This servo gear has to reach down over a fixed tower to be driven, and turn a steel pinion above it. Heights are from the underside of its teeth: the tower is 6 mm across, narrows to 4 mm at 1.4 mm and ends at 3.8 mm; the pinion's 10 teeth (module 0.3, shift +0.4), shortened to 3.3 mm across, stand from 3.85 to 5.7 mm. The driver, 11 teeth of module 0.3, 20 degrees, shift +0.4, is 7.81 mm away with usable teeth from -0.45 to 2.10 mm. On the driver's axis a 6.85 mm gear begins at 2.15 mm and a 12.96 mm wheel at 6.1 mm. Stall torque is 0.12 N m at low speed, in grease; 50,000 a year.

The teeth must lie low and the pinion high, with a tower between, so the wheel becomes a bell. Its bore of 6.4 mm clears the tower by 0.2 mm a side and is 3.9 mm deep, 0.1 mm more than the tower needs. The outside is 8.1 mm: the 6.85 mm gear beside it leaves a radius of 4.38 mm, and the bell uses 4.05.

Forty-one teeth with a shift of -0.4 suit the centre distance. The toothed rim is 1.7 mm high and stops below the neighbouring gear. At stall the tooth force is about 20 N, roughly 115 MPa at the root, which brass C360 carries without hardening.

The bell is turned from both ends and then hobbed. Its 1.8 mm roof is broached to the shape of the pinion's shortened teeth, 0.02 mm tight on their tips, so the torque passes by form and the press only holds the two together.

The model, in build123d:

```python
"""Second wheel. A bell that hangs over the tower, with its teeth round the skirt."""

import math
from collections import namedtuple
from build123d import *

lead_in = 0.3
Gear = namedtuple("Gear", "module teeth shift backlash")
pressure_angle = 20
second_wheel = Gear(0.3, 41, -0.4, 0.02)
second_pinion = Gear(0.3, 10, 0.4, 0.01)
press = 0.02
second_face = 1.7
bell_d = 8.1
bell_bore = 6.4
bell_height = 5.7
bell_depth = 3.9
small_spigot = 3.3


def polar(radius, angle):
    return radius * math.cos(math.radians(angle)), radius * math.sin(math.radians(angle))


def tip_d(gear):
    return gear.module * (gear.teeth + 2 + 2 * gear.shift)


def root_d(gear):
    return gear.module * (gear.teeth - 2.5 + 2 * gear.shift)


def toothed(gear, outside=None):
    """Involute teeth with round roots and one tooth on +X; outside cuts them short."""
    angle, pitch = math.radians(pressure_angle), gear.module * gear.teeth / 2
    base, root, tip = pitch * math.cos(angle), root_d(gear) / 2, (outside or tip_d(gear)) / 2
    thickness = gear.module * (math.pi / 2 + 2 * gear.shift * math.tan(angle)) - gear.backlash

    def half_tooth(radius):
        roll = math.acos(min(1, base / radius))
        return math.degrees(thickness / (2 * pitch) + math.tan(angle) - angle - math.tan(roll) + roll)

    foot = root + 0.3 * gear.module
    radii, step, edges = [foot + (tip - foot) * k / 5 for k in range(6)], 360 / gear.teeth, []
    for middle in (k * step for k in range(gear.teeth)):
        rising = [Vector(polar(r, middle - half_tooth(r))) for r in radii]
        falling = [Vector(polar(r, middle + half_tooth(r))) for r in reversed(radii)]
        edges += [
            Edge.make_spline(rising),
            Edge.make_three_point_arc(rising[-1], polar(tip, middle), falling[0]),
            Edge.make_spline(falling),
            Edge.make_three_point_arc(falling[-1], polar(root, middle + step / 2), polar(foot, middle + step - half_tooth(foot))),
        ]
    return Face(Wire(edges))


def socket(gear, spigot, tight):
    """The hole in a wheel that takes its pinion's shortened teeth, tight on their tips."""
    return toothed(gear, spigot - tight)


def bore(d, z_from, z_to, mouth=0, taper=0):
    """A round body or hole along Z. As a hole it may have a lead-in of mouth at z_from, and narrow from there by taper degrees."""
    way, end = math.copysign(1, z_to - z_from), d / 2 - abs(z_to - z_from) * math.tan(math.radians(taper))
    with BuildPart() as cutter:
        with BuildSketch(Plane.XZ):
            entry = [(d / 2 + mouth, z_from), (d / 2, z_from + way * mouth)] if mouth else [(d / 2, z_from)]
            Polygon((0, z_from), *entry, (end, z_to), (0, z_to), align=None)
        revolve(axis=Axis.Z)
    return cutter.part


with BuildPart() as wheel:
    extrude(toothed(second_wheel), second_face, dir=(0, 0, 1))
    add(bore(bell_d, 0, bell_height))
    chamfer(wheel.edges().group_by(Axis.Z)[-1], lead_in)
    add(bore(bell_bore, 0, bell_depth), mode=Mode.SUBTRACT)
    extrude(socket(second_pinion, small_spigot, press), bell_height, dir=(0, 0, 1), mode=Mode.SUBTRACT)

result = wheel.part
```
